If the waist drive of a robot arm runs away, something cheap should bend, not the castings. Design that piece. It hangs from the front of the turning part and hits a fixed finger at the back of the base, at either end of 340° of swing.

Heights are from the turning part's underside. Its upright front face is 118 mm from the waist axis and 50 mm high, with four M10 threads 30 mm up, 14 and 38 mm either side of the middle. The finger with its pads is 20 mm wide and stands 116 to 136 mm from the axis. The pads lie 38.5 to 50.5 mm below the datum. The finger's shoulders begin 53 mm below and must be cleared. Contact should come just past 170° each way.

The lug must hold the drive's peak of 980 N m without yielding, and bend before its screws break. Fitters replace it on site. 120 a year.

Two demands set the neck: it must stay straight at 980 N m and give way before the screws do. That calls for a steel with a known yield point and a plain section, so it is laser-cut from 16 mm S355, drilled and counterbored.

The contact lies 126 mm from the axis, where 980 N m is 7.8 kN. The neck's root, 11 mm above the datum, is 55 mm above the contact: 428 N m. With 26 mm of width that is 237 MPa, under 355. The neck bends right through at about 17.5 kN. The outermost screw then carries about 15.6 kN, which an M10 of grade 8.8 stands in shear.

Below, the neck narrows to 20 mm, because the moment falls. With the finger's 20 mm that puts first contact at 170.3°. The tip ends 50 mm down, 3 mm above the finger's shoulders. The head is 100 mm wide to take the four screws in one row, whose length resists the twist.

The model, in FreeCAD:

```python
"""Stop lug."""

import math
import FreeCAD as App
import Part
from FreeCAD import Vector

LUG_T = 16
LUG_TOP = 50
LUG_NECK_Z = -33
LUG_TIP_Z = -50
LUG_W, LUG_ROOT_Z, LUG_NECK, LUG_SCREW_Y, LUG_SCREW_Z = 100, 11, (26, 20), (14, 38), 30
CLEAR = {3: 3.4, 4: 4.5, 5: 5.5, 6: 6.6, 8: 9, 10: 11, 12: 13.5, 16: 17.5}
COUNTERBORE = {3: 6.5, 4: 8, 5: 9.5, 6: 11, 8: 15, 10: 18, 12: 20, 16: 26}
UP = Vector(0, 0, 1)
BOTH = (-1, 1)


def raised(places, height):
    return [place + UP * height for place in places]


def counterbored(solid, places, screw, sink, depth):
    head, hole = COUNTERBORE[screw] / 2, CLEAR[screw] / 2
    for place in places:
        solid = solid.cut(Part.makeCylinder(hole, depth, place, -UP))
        solid = solid.cut(Part.makeCylinder(head, sink, place, -UP))
    return solid


def rounded_polygon(points, radius):
    corners = [Vector(x, y, 0) for x, y in points]
    arcs = []
    for i, corner in enumerate(corners):
        back = (corners[i - 1] - corner).normalize()
        ahead = (corners[(i + 1) % len(corners)] - corner).normalize()
        half_angle = back.getAngle(ahead) / 2
        reach = radius / math.tan(half_angle)
        middle = corner + (back + ahead).normalize() * (radius / math.sin(half_angle) - radius)
        arcs.append((corner + back * reach, middle, corner + ahead * reach))
    edges = []
    for i, (start, middle, end) in enumerate(arcs):
        edges.append(Part.Arc(start, middle, end).toShape())
        edges.append(Part.LineSegment(end, arcs[(i + 1) % len(arcs)][0]).toShape())
    return Part.Face(Part.Wire(edges))


symmetric = lambda half: [(-x, z) for x, z in half] + half[::-1]
LUG_HOLES = [Vector(side * y, LUG_SCREW_Z, 0) for side in BOTH for y in LUG_SCREW_Y]


def make_stop_lug():
    """Its neck holds the drive's peak torque; in a runaway it bends, before its screws give, and is replaced. Origin: in its inner face, level with the turning part's underside; y looks up, z away from the waist axis."""
    root, tip = LUG_NECK
    half = [(LUG_W / 2, LUG_TOP - 1), (LUG_W / 2, LUG_ROOT_Z), (root / 2, LUG_ROOT_Z), (tip / 2, LUG_NECK_Z), (tip / 2, LUG_TIP_Z)]
    lug = rounded_polygon(symmetric(half), 3).extrude(UP * LUG_T)
    return counterbored(lug, raised(LUG_HOLES, LUG_T), 10, 10, LUG_T)


result = make_stop_lug()
Part.show(result)
```
